The visor is the see-through face of a toy robot, and it carries two 5 mm LEDs as eyes. It lies inside a head shell made of two halves that close on it from the sides. The shell's inner radius about its crosswise axis is 15.2 mm in the middle, 14.3 at 14 mm out, 12.4 at 24, 10.3 at 30 and 5.8 at 38. The window shows from 8 mm below to 9.4 mm above the axis, and 34.6 mm to each side. Ledges 4.75 mm in front of the axis stop the part from moving back. The LEDs sit 17 mm to each side and 0.5 mm below the axis. They are 8.6 mm long, with flanges 5.8 mm across and 1 mm thick, and fins 4.7 mm in front of the axis back them. The LEDs are put in from behind before the shell closes. A child may push on their tips from the front, and may poke the face. 100,000 a year.

Closing the shell should fix the visor, so it follows the shell's inside with 0.15 mm of play, about 0.25 in the middle, and reaches well past the window all round. It is cut off flat 5 mm in front of the axis, where the ledges meet it.

Polycarbonate is translucent and takes a poke at 1.4 mm thick in the middle and 1.2 toward the sides. At this volume it's injection moulded. The flat rear edge is the parting line, and a small flat at the bottom leaves room for the gate's mark, hidden in the shell.

Two tubes, 7.8 mm across, hold the LEDs. Each bore narrows to a 5.1 mm land, 2.8 mm long, which centres the LED without gripping hard. The tube ends 6 mm in front of the axis, so the LED's flange rests on it, and the fins keep it there. In front the bore is open and flares, so the LED's tip looks straight out and pins from both mould halves can meet in the eye.

The part in build123d (millimetres):

```python
"""Visor."""

import math
from functools import cache
from build123d import *

DRAFT = 1.0
RIB_DRAFT = 0.6
LAND = 2.8  # the straight length of an LED's seat, which centres it; the rest of it is drafted
HEAD_ROOM = [(-2, 15.16), (14, 14.3), (24, 12.4), (30, 10.3), (34, 8.4), (38, 5.8), (41, 2.7), (42, 0)]
VISOR_Y, VISOR_T, VISOR_PLAY, VISOR_FLAT = 5, 1.4, 0.15, 13.7
FACING = Plane((0, 0, 0), x_dir=(-1, 0, 0), z_dir=(0, 1, 0))
EYE_X, EYE_Y, EYE_Z, EYE_D, EYE_DOME, LED_D = 17, 6, -0.5, 7.8, 11.2, 5


def slope(angle):
    return math.tan(math.radians(angle))


def pin(at, d, root, tip, plane=Plane.XY, draft=RIB_DRAFT):
    """A round pin along the plane's normal, d across at its tip."""
    foot = Plane(plane.from_local_coords((*at, root)), x_dir=plane.x_dir, z_dir=plane.z_dir * math.copysign(1, tip - root))
    length = abs(tip - root)
    return Solid.make_cone(d / 2 + length * slope(draft), d / 2, length, foot) if draft else Solid.make_cylinder(d / 2, length, foot)


def eye(at, d, mouth, back_of_eye, plane=Plane.XY):
    """The bore of an LED's seat: it narrows from its mouth to a land at its far end."""
    land = back_of_eye + math.copysign(LAND, mouth - back_of_eye)
    return pin(at, d, land, back_of_eye, plane, 0).fuse(pin(at, d, mouth, land, plane, DRAFT))


@cache
def spindle(points):
    """A solid about x whose outline runs through the points (x, radius)."""
    with BuildPart() as solid:
        with BuildSketch():
            with BuildLine():
                Spline(*points)
                Polyline(*dict.fromkeys([points[0], (points[0][0], 0), (points[-1][0], 0), points[-1]]))
            make_face()
        revolve(axis=Axis.X)
    return solid.part


def visor_form(by):
    """The spindle that lies so far inside the head's wall."""
    half = [(x - by * (x / HEAD_ROOM[-1][0]) ** 3 * 0.9, r - by * (1 - 0.55 * (x / HEAD_ROOM[-1][0]) ** 3)) for x, r in HEAD_ROOM[1:-1]]
    tip = HEAD_ROOM[-1][0] - by
    return spindle(((-tip, 0), *((-x, r) for x, r in half[::-1]), (0, HEAD_ROOM[0][1] - 0.15 - by), *half, (tip, 0)))


def led_seats():
    """Seats for 5 mm LEDs, whose tips look out of the visor; the head's fins keep them in."""
    d, eyes = LED_D + 0.1, [(s * EYE_X, EYE_Z) for s in (1, -1)]
    return [eye(at, d, EYE_Y - 1, EYE_DOME, FACING).fuse(pin(at, d, EYE_DOME + 4, EYE_DOME, FACING, 8)) for at in eyes]


with BuildPart() as hollow:
    add(visor_form(VISOR_PLAY + VISOR_T))
    add([pin((s * EYE_X, EYE_Z), EYE_D, 16, EYE_Y, FACING) for s in (1, -1)], mode=Mode.SUBTRACT)
with BuildPart() as visor:
    add(visor_form(VISOR_PLAY))
    split(bisect_by=FACING.offset(VISOR_Y), keep=Keep.TOP)
    # A flat leaves room for the gate's vestige
    split(bisect_by=Plane.XY.offset(-VISOR_FLAT), keep=Keep.TOP)
    add(hollow.part, mode=Mode.SUBTRACT)
    add(led_seats(), mode=Mode.SUBTRACT)

result = visor.part
```
